This plate is the chassis of a small indoor two-wheel robot, 200 a year; x runs forward and y left from the axle's middle, and the wheels' inner faces are at y = ±53. On top it carries an Uno R3 board (corner at -32, -48.5; M2.5 screws; plugs hanging 10 mm below it around -24, -30.5) and a 43 mm square driver board centred at 4.5, 27 (M3 holes 37 mm square), both with 1.2 mm solder joints beneath; underneath hang motor mounts (M3 at -5 and 14, ±24.5), a cell holder (M3 at -8, 0 and 29, 0), a caster centred at x = 84 (holes 24.5 x 29 mm) and two sensors (M3 at 117.5, ±18.5). Leads pass through at 30, 16 and near the caster and sensors, jumper slack needs tying, and the caster's roller may push up with 20 N as far forward as x = 97.5.

Everything bolts to this plate, so I print it in PLA with its bosses in place. It lies flat on the bed, and so bends along its layers.

It is 3 mm thick and 98 mm wide at the rear, which clears each wheel by 4 mm. It narrows to 51 mm at the waist and widens to 88 mm at the nose. The weakest section crosses the front mount screws: 20 N x 83 mm / 130 mm³ is about 13 MPa, against some 50 for PLA.

Bosses lift the controller 4.4 mm and the driver 3.4 mm, clear of their solder joints. Their heat-set inserts go in from below against a shoulder, so the screws pull them tighter. The cell holder's two bosses thicken the plate to 5 mm for 4 mm inserts.

A notch at the rear lets the controller's plugs through. Slots 3 mm wide at waist and nose take the leads and hold their slack.

The part in CadQuery (millimetres):

```python
"""Deck."""

from math import hypot
import cadquery as cq

DECK_T = 3
EDGE_R = 0.8
DECK_REAR, DECK_HALF, SHOULDER_X, WAIST_HALF, NOSE_BACK, NOSE_FRONT = -34, 49, 50.5, 25.5, 93, 123
DECK_CORNERS = [  # x, y, radius
    (DECK_REAR, DECK_HALF, 5), (SHOULDER_X, DECK_HALF, 12), (SHOULDER_X, WAIST_HALF, 9), (NOSE_BACK, WAIST_HALF, 5), (NOSE_BACK, 56, 9), (NOSE_FRONT, 27.5, 45)]
NOSE_SLOT_X, NOSE_SLOT_PITCH, NOSE_SLOT_L, SLOT_W = 103.5, 19, 13, 3
WAIST_SLOT_X, WAIST_SLOT_PITCH, WAIST_SLOT_L = 72, 20.5, 15
SPARE_HOLES = [(100.5, 35), (100.5, -35), (117.5, 0)]
SOCKET_NOTCH, SUPPLY_SLOT = (-24, -30.5, 27, 11), (30, 16.2, 4, 8)  # x, y, length, width: for the controller's plugs and the driver's supply leads
M3_HOLE, M25_HOLE, M3_SINK_D = 3.4, 2.9, 5.7
MOUNT_SCREWS = [(-5, 24.5), (14, 24.5)]
INSERT_L, M3_INSERT_D, M25_INSERT_D = 4, 4, 3.5  # heat-set, so that controller, driver and cell holder need no nuts
M3_BOSS_D, M25_BOSS_D, HOLDER_BOSS_D, HOLDER_BOSS_H = 6.6, 5.8, 8, 2
CASTER_X = 84
CASTER_HOLES = (24.5, 29)
PITCH = 2.54
UNO_AT, UNO_BOSS_H = (-32, -48.5), 4.4
UNO_HOLES = [(13.97, 2.54), (15.24, 50.8), (66.04, 7.62), (66.04, 35.56)]
DRIVER_AT = (4.5, 27)
DRIVER_HOLE_PITCH = 37
DRIVER_BOSS_H = 3.4
DRIVER_HOLES = [(x * DRIVER_HOLE_PITCH / 2, y * DRIVER_HOLE_PITCH / 2) for x, y in ((-1, 1), (1, -1), (-1, -1), (1, 1))]
SENSOR_X = 117.5
SENSOR_Y = 18.5
HOLDER_SCREWS = [(-8, 0), (29, 0)]


def shifted(points, by):
    return [(x + by[0], y + by[1]) for x, y in points]


def across(x, y, count, pitch=PITCH):
    return [(x, y + (k - (count - 1) / 2) * pitch) for k in range(count)]


def rounded_block(x, y, length, width):
    return cq.Workplane("XY", origin=(x, y, 0)).rect(length, width).extrude(DECK_T).edges("|Z").fillet(1.5)


def cylinders(places, d, height, z=0):
    return cq.Workplane("XY", origin=(0, 0, z)).pushPoints(places).circle(d / 2).extrude(height)


CASTER_SCREWS = [(CASTER_X + s * CASTER_HOLES[0] / 2, s * CASTER_HOLES[1] / 2) for s in (-1, 1)]
SENSOR_SCREWS = [(SENSOR_X, -SENSOR_Y), (SENSOR_X, SENSOR_Y)]
UNO_SCREWS, DRIVER_BOSSES = shifted(UNO_HOLES, UNO_AT), shifted(DRIVER_HOLES, DRIVER_AT)
DRIVER_SCREWS = DRIVER_BOSSES[:2]
DECK_MOUNT_SCREWS = [(x, s * y) for s in (-1, 1) for x, y in MOUNT_SCREWS]

outline = [(x, -y) for x, y, _ in DECK_CORNERS] + [(x, y) for x, y, _ in DECK_CORNERS[::-1]]
deck = cq.Workplane("XY").polyline(outline).close().extrude(DECK_T)
for x, y, radius in DECK_CORNERS:
    deck = (
        deck.edges("|Z")
        .filter(lambda e: hypot(e.Center().x - x, abs(e.Center().y) - y) < 0.01)
        .fillet(radius)
    )

# the notch opens through the rear edge, so its rim is rounded with the outline
deck = deck.cut(rounded_block(*SOCKET_NOTCH))
deck = deck.faces(">Z").edges().fillet(EDGE_R)

nose_slots = (
    cq.Workplane("XY")
    .pushPoints(across(NOSE_SLOT_X, 0, 3, NOSE_SLOT_PITCH))
    .slot2D(NOSE_SLOT_L, SLOT_W, 90)
    .extrude(DECK_T)
)
waist_slots = (
    cq.Workplane("XY")
    .pushPoints(across(WAIST_SLOT_X, 0, 3, WAIST_SLOT_PITCH))
    .slot2D(WAIST_SLOT_L, SLOT_W)
    .extrude(DECK_T)
)
deck = deck.cut(nose_slots).cut(waist_slots).cut(rounded_block(*SUPPLY_SLOT))

for places, d, height in (
    (UNO_SCREWS, M25_BOSS_D, UNO_BOSS_H),
    (DRIVER_BOSSES, M3_BOSS_D, DRIVER_BOSS_H),
    (HOLDER_SCREWS, HOLDER_BOSS_D, HOLDER_BOSS_H),
):
    deck = deck.union(cylinders(places, d, height, DECK_T))

for places, d in (
    (HOLDER_SCREWS, M3_INSERT_D),
    (UNO_SCREWS, M25_HOLE),
    (DRIVER_SCREWS + CASTER_SCREWS, M3_HOLE),
    (SPARE_HOLES, 3),
):
    deck = deck.cut(cylinders(places, d, DECK_T + UNO_BOSS_H))

deck = (
    deck.copyWorkplane(cq.Workplane("XY", origin=(0, 0, DECK_T)))
    .pushPoints(SENSOR_SCREWS + DECK_MOUNT_SCREWS)
    .cskHole(M3_HOLE, M3_SINK_D, 90)
)

for places, d in ((UNO_SCREWS, M25_INSERT_D), (DRIVER_SCREWS, M3_INSERT_D)):
    deck = deck.cut(cylinders(places, d, INSERT_L))

result = deck
```
